Front housing and handle of a battery pack, over its circuit board. Datum: x forward from the cover's front face, y left of centre, z up from the board's top, in mm.

- Board: 1.6 thick, 4.0 holes at (6, -30) and (6, 1); 2.2 tapping screws come up through them, 6 above the board.
- Power header: y = 10.8, 9.6 wide, x = 14.7 to 27.5, top z = 9.8; plug goes in from the front, its latch above.
- Signal header: y = -22.6, 18 wide, top z = 5, mouth x = 28.3. Its plug's ears, at x = 31.8, must stay in reach.
- Panel screw: cap 8.8 diameter at (23.6, -3.6), driven from above.
- Light pipe: 3.68 diameter, at (2, 12.4).
- Label: 14.8 x 30.8 x 0.2, on top.
- The cover's front opening is cut to suit; no gap may show there.
- Hand pull: 100 N forward. Height limit z = 18. UL 94 V-0.
- Yearly need: 20,000.

Fingers need something to pull against, and the signal header leaves room above it. I put a dished grip there, 4.7 mm deep, behind a rim that rises 4 mm above the deck. The dish's underside clears the header by about 1.5 mm.

PC-ABS V-0, moulded with a straight pull and 1.6 mm walls, suits the shape at this volume. The connector windows run out to the bottom edge and lean 3 degrees, so the core can form them without slides. The power header stands 0.3 mm above the low deck, so its window opens through that deck too.

Two bosses take the screws. Each ends in a bush 1.3 mm long that enters the board's hole, locates the nose and takes the pull sideways. Thin webs brace the bosses.

A notch of 5.7 mm radius leaves 1.3 mm round the screw's cap. The rear runs 3 mm under the cover to hide the joint. On the right side the deck alone can't: a side wall whose rear edge leans 3 degrees, like the windows, leaves an open slot, 0.6 mm wide at the deck and 1.0 mm at the foot. So that edge leans 1 degree and follows the cover's front at 0.3 mm. Behind it the wall turns inward and runs back under the deck's right edge, down to the board, which closes the joint from behind. It is 1.6 mm thick at the deck and 1.3 mm at the board, so that the core draws out. The price is that the core shuts on the cavity along this edge at 1 degree, where steel rubs, so both need hardened inserts there. On its way down the cover's foot passes the deck by less than 0.1 mm, so whoever fits the cover must keep it to the rear. The label lies in a recess 0.2 mm deep, flush with the deck.

The part in CadQuery (millimetres):

```python
"""Nose. The brief's datum lies at x = 92, y = 0, z = 6 here; the axes point the same way."""

import cadquery as cq
from math import radians, sqrt, tan

WALL, RIB, DRAFT, PLAY, GAP = 1.6, 1, 1, 0.1, 0.3
SHUT_OFF, SHUT_LAND = 3, 1  # lean of the edges at which a mould's core shuts on its cavity, save the side wall's rear edge, which has DRAFT; and how far it stands out there
CAGE_L = 92
CAGE_W = 72.5
EDGE_R = 0.6
SPLIT = 6
NOSE_X, NOSE_Y, NOTCH_R = 119.8, 20.5, 5.7
WAIST_Y = NOSE_Y - 0.9
WAIST = [(109.2, NOSE_Y), (107.6, WAIST_Y), (95.4, WAIST_Y), (94.8, NOSE_Y)]
LOW_DECK, HIGH_DECK, DECK_Y, DECK_EDGE = 15.5, 19, -2.5, 0.4
GRIP_X, GRIP_Y, GRIP_H, GRIP_T = 123.2, -22.6, 23, 4.8
GRIP_R, GRIP_ARCH, GRIP_CORNER, GRIP_EDGE = 42, 40, 2, 1.2
DISH_X, DISH_R, DISH_DEPTH = 121.5, 16.5, 5
LED, LED_D = (94, 12.4), 3.6
ICON, ICON_L, ICON_W, ICON_LINE = (93.4, 7.4), 5, 3, 0.4
LABEL, LABEL_L, LABEL_W, LABEL_CUT, FILM = (99.7, -18.9), 14.8, 30.8, 2, 0.2
TONGUE_L, TONGUE_Y = 3, -33.5  # the nose's rear, which lies in the cover's mouth, and its near edge
NOSE_SCREWS = [(98, -30), (98, 1)]
BOSS_D = 5.2
PILOT_D = 1.8
CLEAR_D = 2.4
BUSH_D, BUSH_H = 3.8, 1.3  # ends of the bosses, which locate the nose in the board and keep the screws off it
WEB_L, WEB_Z = 25, SPLIT + 3  # webs that brace the bosses against a pull on the grip, as far as the notch's wall
SCREW = (115.6, -3.6)
POWER = (119.5, 10.8, SPLIT + 5)
POWER_W = 9.6
POWER_L = 12.8
SIGNAL = (120.3, GRIP_Y, SPLIT + 2.5)
SIGNAL_W = 18
SIGNAL_H = 5
SIGNAL_IN = 4.5
LEAN = tan(radians(DRAFT))
JOINT_X = CAGE_L + GAP - (HIGH_DECK - SPLIT) * LEAN  # the side wall's rear edge at the deck; it follows the cover's front down

LEGEND = [(-LABEL_L / 2, -LABEL_W / 2), (LABEL_L / 2, -LABEL_W / 2), (LABEL_L / 2, LABEL_W / 2 - LABEL_CUT),
          (LABEL_L / 2 - LABEL_CUT, LABEL_W / 2), (-LABEL_L / 2, LABEL_W / 2)]
LEGEND_R = 0.5


def opening(back, front, near, far, top, lean=SHUT_OFF):
    """The room of an opening, by its sizes at the top. It widens down to the seam."""
    spread = 2 * (top - SPLIT) * tan(radians(lean))
    return (
        cq.Workplane("XY", origin=((back + front) / 2, (near + far) / 2, SPLIT))
        .rect(front - back + spread, far - near + spread)
        .extrude(top - SPLIT, taper=lean)
    )


def nose_plan():
    """The nose from above, with the notch for the screw."""
    back, near, far = CAGE_L - 10, SCREW[1] - NOTCH_R, SCREW[1] + NOTCH_R

    def grip_end(y):
        return GRIP_X - GRIP_R + sqrt(GRIP_R**2 - (y - GRIP_Y) ** 2), y

    plan = (
        cq.Workplane("XY", origin=(0, 0, SPLIT))
        .moveTo(back, -CAGE_W / 2)
        .lineTo(*grip_end(-CAGE_W / 2))
        .threePointArc((GRIP_X, GRIP_Y), grip_end(near))
        .lineTo(SCREW[0], near)
        .threePointArc((SCREW[0] - NOTCH_R, SCREW[1]), (SCREW[0], far))
        .lineTo(NOSE_X, far)
        .lineTo(NOSE_X, NOSE_Y)
        .polyline(WAIST, includeCurrent=True)
        .lineTo(back, NOSE_Y)
        .close()
        .val()
    )
    plan = plan.fillet2D(GRIP_CORNER, [v for v in plan.Vertices() if v.X > NOSE_X + PLAY])
    return plan.fillet2D(EDGE_R, [v for v in plan.Vertices() if abs(v.X - NOSE_X) < PLAY and v.Y > 0])


def nose_body(inset):
    """The nose as a solid: its outside, or with an inset the room in it."""
    # all that lies over the high deck and in the dish, behind the grip's rim
    rim = GRIP_R - GRIP_T + inset
    rim_cone = (
        cq.Workplane(obj=cq.Solid.makeCone(rim - 10 * LEAN, rim + 10 * LEAN, 20))
        .rotate((0, 0, 0), (0, 0, 1), 180)
        .translate((GRIP_X - GRIP_R, GRIP_Y, HIGH_DECK - 10))
    )
    dish = cq.Workplane("XZ", origin=(DISH_X, GRIP_Y, HIGH_DECK - DISH_DEPTH + DISH_R)).sphere(DISH_R + inset)
    over_deck = cq.Workplane("XY", origin=(CAGE_L, GRIP_Y, HIGH_DECK - inset)).box(
        GRIP_R, 3 * GRIP_R, 10, centered=(True, True, False)
    )
    hollow = (
        cq.Workplane("XY", origin=(GRIP_X - GRIP_R, GRIP_Y, HIGH_DECK - inset))
        .box(3 * GRIP_R, 3 * GRIP_R, 10, centered=(True, True, False))
        .union(dish)
        .intersect(rim_cone)
        .union(over_deck)
    )

    # the arch of the rim, and the step down to the low deck
    arch_plane = cq.Workplane("YZ", origin=(0, GRIP_Y, GRIP_H - GRIP_ARCH))
    arch = (
        arch_plane.circle(GRIP_ARCH - inset)
        .extrude(2 * GRIP_X)
        .intersect(
            cq.Workplane("YZ", origin=(0, GRIP_Y, GRIP_H - GRIP_ARCH))
            .rect(2 * (SCREW[1] - GRIP_Y), 2 * GRIP_ARCH + 2)
            .extrude(2 * GRIP_X)
        )
    )
    profile = (
        cq.Workplane("YZ")
        .polyline([(-CAGE_W, 0), (CAGE_W, 0), (CAGE_W, LOW_DECK - inset), (DECK_Y - inset, LOW_DECK - inset),
                   (DECK_Y - inset - 0.1, HIGH_DECK - inset), (-CAGE_W, HIGH_DECK - inset)])
        .close()
        .extrude(2 * GRIP_X)
        .union(arch)
    )

    plan = cq.Workplane("XY", origin=(0, 0, SPLIT)).add(nose_plan()).toPending()
    if inset:
        plan = plan.offset2D(-inset)
    return plan.extrude(GRIP_H - SPLIT + 1, taper=DRAFT).cut(hollow).intersect(profile)


def nose_outside():
    nose = nose_body(0).faces(">Z").edges().fillet(GRIP_EDGE)
    for z in (HIGH_DECK, LOW_DECK):
        nose = (
            nose.faces("|Z")
            .filter(lambda f: abs(f.Center().z - z) < PLAY)
            .edges()
            .filter(lambda e: e.Center().x > CAGE_L and (e.Length() > 10 or z == LOW_DECK))
            .fillet(DECK_EDGE)
        )

    rear, lean = CAGE_L - TONGUE_L, tan(radians(SHUT_OFF))
    behind = (
        cq.Workplane("XZ", origin=(0, CAGE_W, 0))
        .polyline([(0, 0), (rear - SPLIT * lean, 0), (rear + (GRIP_H - SPLIT) * lean, GRIP_H), (0, GRIP_H)])
        .close()
        .extrude(2 * CAGE_W)
    )
    label = (
        cq.Workplane("XY", origin=(*LABEL, HIGH_DECK))
        .polyline(LEGEND)
        .close()
        .offset2D(2 * PLAY, "intersection")
        .extrude(-FILM)
        .edges("|Z")
        .fillet(LEGEND_R + 2 * PLAY)
    )
    # battery symbol
    icon = (
        cq.Workplane("XY", origin=(*ICON, LOW_DECK))
        .rect(ICON_L, ICON_W)
        .rect(ICON_L - 2 * ICON_LINE, ICON_W - 2 * ICON_LINE)
        .extrude(-ICON_LINE)
    )
    terminal = (
        cq.Workplane("XY", origin=(ICON[0] + ICON_L / 2 + 0.75 * ICON_LINE, ICON[1], LOW_DECK))
        .rect(1.5 * ICON_LINE, ICON_W / 2)
        .extrude(-ICON_LINE)
    )
    return nose.cut(behind).cut(label).cut(icon.union(terminal))


def nose_windows():
    """For the two connectors, and for the cover's side wall beside the tongue."""
    power, signal = POWER_W / 2 + GAP, SIGNAL_W / 2 + GAP
    return [opening(POWER[0] - POWER_L - GAP, NOSE_X + SHUT_LAND, POWER[1] - power, POWER[1] + power, LOW_DECK),
            opening(SIGNAL[0] - SIGNAL_IN, GRIP_X + SHUT_LAND, SIGNAL[1] - signal, SIGNAL[1] + signal, SPLIT + SIGNAL_H + GAP + PLAY),
            opening(CAGE_L - TONGUE_L - SHUT_LAND, JOINT_X, -CAGE_W / 2 - SHUT_LAND, TONGUE_Y, HIGH_DECK, DRAFT)]


room = nose_body(WALL)
boss_h, web_h = HIGH_DECK - SPLIT, HIGH_DECK - WEB_Z
boss_spread, web_spread = boss_h * tan(radians(DRAFT / 2)), web_h * tan(radians(DRAFT / 2))

# the side wall turns inward and runs back under the deck's edge, behind the joint with the cover; the window cuts its outer faces
screen_l, screen_w = 2 * (JOINT_X + WALL - CAGE_L + TONGUE_L), 2 * (TONGUE_Y + WALL + CAGE_W / 2)
screen = (
    cq.Workplane("XY", origin=(CAGE_L - TONGUE_L, -CAGE_W / 2, SPLIT))
    .rect(screen_l - 2 * boss_spread, screen_w - 2 * boss_spread)
    .workplane(offset=boss_h)
    .rect(screen_l, screen_w)
    .loft()
)
room = room.cut(screen)
for x, y in NOSE_SCREWS:
    foot = cq.Vector(x, y, SPLIT)
    boss = cq.Solid.makeCone(BOSS_D / 2, BOSS_D / 2 + boss_spread, boss_h, foot)
    pilot = cq.Solid.makeCone(PILOT_D / 2, PILOT_D / 2 - boss_spread, boss_h, foot)
    web = (
        cq.Workplane("XY", origin=(x, y, WEB_Z))
        .rect(WEB_L, RIB)
        .workplane(offset=web_h)
        .rect(WEB_L + 2 * web_spread, RIB + 2 * web_spread)
        .loft()
    )
    room = room.cut(web.union(boss).cut(pilot))

nose = nose_outside().cut(room)
for window in nose_windows():
    nose = nose.cut(window)
for x, y in NOSE_SCREWS:
    end = cq.Vector(x, y, SPLIT - BUSH_H)
    nose = nose.union(cq.Solid.makeCone(BUSH_D / 2 - PLAY, BUSH_D / 2, BUSH_H, end))
    nose = nose.cut(cq.Solid.makeCone(CLEAR_D / 2, PILOT_D / 2 + PLAY, BUSH_H, end))
nose = nose.cut(cq.Workplane("XY", origin=(*LED, LOW_DECK)).circle(LED_D / 2).extrude(-2 * WALL))

result = nose
```
